- Background: this is the door leaf of an electrical compartment on a mobile warehouse machine. Two folded ribs, made separately, stiffen its inside.
- Datum: x rearward from the compartment's front plane, z up from the deck.
- Compartment outline: (0, 0), (498, 0), (498, 404), (453, 441), (0, 377). The door covers it flush at top and sides and must clear the deck.
- Hinge axis: upright at x = 506, 6 mm inside the door's inner face. Two 3 mm hinge lugs, 12 mm wide about that axis, join the door at z = 57 to 60 and 347 to 350.
- Latch: a 20 mm barrel at (61, 248), with M4 screws 36 and 70 mm below it.
- Opens by 100 degrees, by hand.
- 400 a year, half for each side of the machine.

A flat leaf is enough here, since the ribs give the stiffness. I laser cut it from 2 mm DC01. Without folds it can be turned over, so one part fits both sides.

The outline follows the compartment, with its lower edge 2 mm above the deck so that it does not scrape. Corners are rounded by 2 to 4 mm for the hand and for the powder coat.

The hinge axis lies 8 mm behind the compartment, outside the leaf's plain outline. Two small tabs therefore reach back to x = 512. Each is 27 mm high and backs the full 12 mm width of a hinge lug, which is welded to its inner face.

The latch gets a 20.3 mm hole for its barrel and two 4.5 mm holes for its screws. All holes come from the same cut as the outline, so the latch keeps its distance from the tabs. The hinge lugs must be welded flush with the tabs' rear ends, which puts the hinge axis 6 mm in front of them.

CAD program (CadQuery, mm):

```python
"""Side door, drawn flat: x is the brief's x less 378, y is the brief's z plus 268, and z is the thickness."""

import math
import cadquery as cq

CLEAR = {3: 3.4, 4: 4.5, 5: 5.5, 6: 6.6, 8: 9, 10: 11, 12: 13.5}  # holes that screws pass
SHEET = 2  # covers
DECK = 268
SEAM, SEAM_Z, SLOPE, SEAM_GAP = -380, 645, 8, 2
HOUSING_FRONT = SEAM + SEAM_GAP
RIDGE_X = 75
HOUSING_REAR = 120
SHOULDER_Z = 672
HINGE_REACH = 8
HINGE_SIDE = 6
HINGE_Z = (320, 620)
HINGE_T = 3
DOOR_PIVOT_X = HOUSING_REAR + HINGE_REACH
LATCH = (-317, 516)
LATCH_SCREWS = (-36, -70)


def top_z(x):
    """Height of the compartment's sloping top at x."""
    return SEAM_Z + (x - SEAM) * math.tan(math.radians(SLOPE))


door = (
    cq.Workplane("XY")
    .polyline([
        (HOUSING_FRONT, DECK + 2),
        (HOUSING_REAR, DECK + 2),
        (HOUSING_REAR, SHOULDER_Z),
        (RIDGE_X, top_z(RIDGE_X)),
        (HOUSING_FRONT, top_z(HOUSING_FRONT)),
    ])
    .close()
    .extrude(SHEET)
    .edges("|Z except (<X or <Y)").fillet(4)
    .edges("|Z and (<X or <Y)").fillet(2)
)

# leaves for the hinge lugs
leaf = (
    cq.Workplane("XY")
    .box(DOOR_PIVOT_X + HINGE_SIDE - (HOUSING_REAR - 10), HINGE_T + 24, SHEET, centered=False)
    .edges("|Z").fillet(3)
)
for z in HINGE_Z:
    door = door.union(leaf.translate((HOUSING_REAR - 10, z - 12, 0)))

door = (
    door.faces(">Z").workplane(origin=(0, 0, 0))
    .pushPoints([LATCH]).hole(20.3)
    .pushPoints([(LATCH[0], LATCH[1] + z) for z in LATCH_SCREWS]).hole(CLEAR[4])
)

result = door
```
